Thin-walled fuel and oil tanks need threaded connections for drains, vents and valves. Each connection is welded into a wall 2 or 3 mm thick and takes an M16 x 1.5 fitting to ISO 9974, which has 11 mm of thread and seals on a flat face under a 22 mm hexagon. Fittings are tightened with a spanner and changed in service, and the tanks are practically without pressure. One machine has five of these connections, so 750 are made a year.

A 2 mm wall can't hold an 11 mm thread, so the thread needs a body of its own. It is turned and tapped from S235 bar, which welds readily to the tank sheet.

The body is 30 mm across and stands 14 mm proud of the wall. Its end face supports the 22 mm hexagon, which is about 25 mm over the corners, and gives the seal a flat seat. That leaves 7 mm of steel round the thread to resist the spanner and the heat of welding. A 24 mm spigot, 2 mm long, drops into the wall's hole and centres the piece. The 3 mm shoulder round it sits flat on the sheet, and the fillet weld runs outside. The M16 thread goes right through all 16 mm, so a drain leaves no blind pocket.

The model, in build123d:

```python
"""Tank boss."""

from build123d import *

SKIN = 2
PORT = 16
TANK_BOSS_L = 14
TANK_SPIGOTS = (24, 40, 32)


def outline(corners, plane=Plane.XY):
    """A face through corners (u, v) or (u, v, radius)."""
    with BuildSketch(plane) as sketch:
        Polygon(*[corner[:2] for corner in corners], align=None)
        for u, v, *radius in corners:
            if any(radius):
                fillet(sketch.vertices().sort_by_distance((u, v, 0))[0], radius[0])
    return sketch.sketch


def turned(profile, mode=Mode.ADD):
    """A profile (radius, z) revolved about z."""
    revolve(outline(profile, Plane.XZ), Axis.Z, mode=mode)


def steps(diameters, start=0, bore_d=0, chamfers=1):
    """The profile of a stepped shaft from (diameter, end) pairs, with a lead-in at each end."""
    profile = []
    for d, end in diameters:
        profile += [(d / 2, start), (d / 2, end)]
        start = end
    (r0, z0), (r1, z1) = profile[0], profile[-1]
    return [(bore_d / 2, z0), (r0 - chamfers, z0), (r0, z0 + chamfers), *profile[1:-1], (r1, z1 - chamfers), (r1 - chamfers, z1), (bore_d / 2, z1)]


TANK_BOSS_PROFILE = steps([(TANK_SPIGOTS[0], 0), (30, TANK_BOSS_L)], -SKIN, PORT, 0.5)

with BuildPart() as port:
    turned(TANK_BOSS_PROFILE)

result = port.part
```
